On a robot's forearm, a toothed belt drives the wrist along the outside of a flat cheek. It has to be shut in against fingers and stone dust. Datum: the wrist's axis on the cheek's face, "back" being toward the elbow.

- The cheek's face is a slot shape 86 wide with round ends, centred on the wrist's axis and on a point 146 back.
- M4 threads, 8 deep: one at 180 back on the centre line, two at 65 back and 34 to either side.
- To be cleared: flanges of 79 diameter round the wrist's axis and round the motor's, 132 back, up to 18 high with their screw heads. Pulleys of 34 and the belt rise to 31.
- Hoses swing past outside and must not snag.
- It comes off for belt checks.
- The quantity is 12 a year.

At twelve a year no mould pays, so this is sintered from PA12 powder, printed rim down. It follows the cheek's outline, 232 x 86 mm, and stands 36 high. With a 2.5 mm wall the inside is 33.5 high and 81 wide, which clears the belt by about 2.5 mm and the 79 mm flanges by 1 mm a side.

The outer edge is rounded to 12 mm so that hoses slide over it. The inner edge has 9.5, which keeps the wall even round the bend.

Three pillars of 12 mm run down to the cheek, in the places that the flanges leave free. Each has an 8 mm well for the screw's head, ending 5 mm above the face. A short M4 x 12 then squeezes only solid plastic against the cheek, not the thin roof, and has 7 mm of thread. The flat rim beds on a line of soft sealant against the dust and can be lifted again.

CAD program (OpenSCAD, mm):

```openscad
// Belt cover. The cheek's face is z = 0; the wrist's axis stands at x = 470, and back is toward -x.

$fn = 192;

FOREARM = 470;
CHEEK_R = 43;
CHEEK_X = 324;
FORK_SCREWS = [[290, 0], [405, -34], [405, 34]];
COVER_WALL = 2.5;
COVER_SEAT = 5;
CLEAR = 4.5;  // M4

depth = 36;
round_off = 12;
eps = 0.01;

module rod(d, z0, z1, places) {
    for (p = places)
        translate([p[0], p[1], z0])
            cylinder(d = d, h = z1 - z0);
}

// The cheek's outline from z0 up to z1, its upper edge rounded by r.
module cheek(inset, z0, z1, r) {
    R = CHEEK_R - inset;
    steps = 24;
    profile = concat(
        [[0, z0], [R, z0]],
        [for (i = [0 : steps])
            let (a = 90 * i / steps)
            [R - r + r * cos(a), z1 - r + r * sin(a)]],
        [[0, z1]]
    );
    hull()
        for (x = [CHEEK_X, FOREARM])
            translate([x, 0, 0])
                rotate_extrude()
                    polygon(profile);
}

module outer() {
    cheek(0, 0, depth, round_off);
}

module room() {
    difference() {
        cheek(COVER_WALL, -eps, depth - COVER_WALL, round_off - COVER_WALL);
        rod(12, -2 * eps, depth, FORK_SCREWS);
    }
}

module cover() {
    difference() {
        outer();
        room();
        rod(CLEAR, -eps, COVER_SEAT + eps, FORK_SCREWS);
        rod(8, COVER_SEAT, depth + eps, FORK_SCREWS);
    }
}

cover();
```
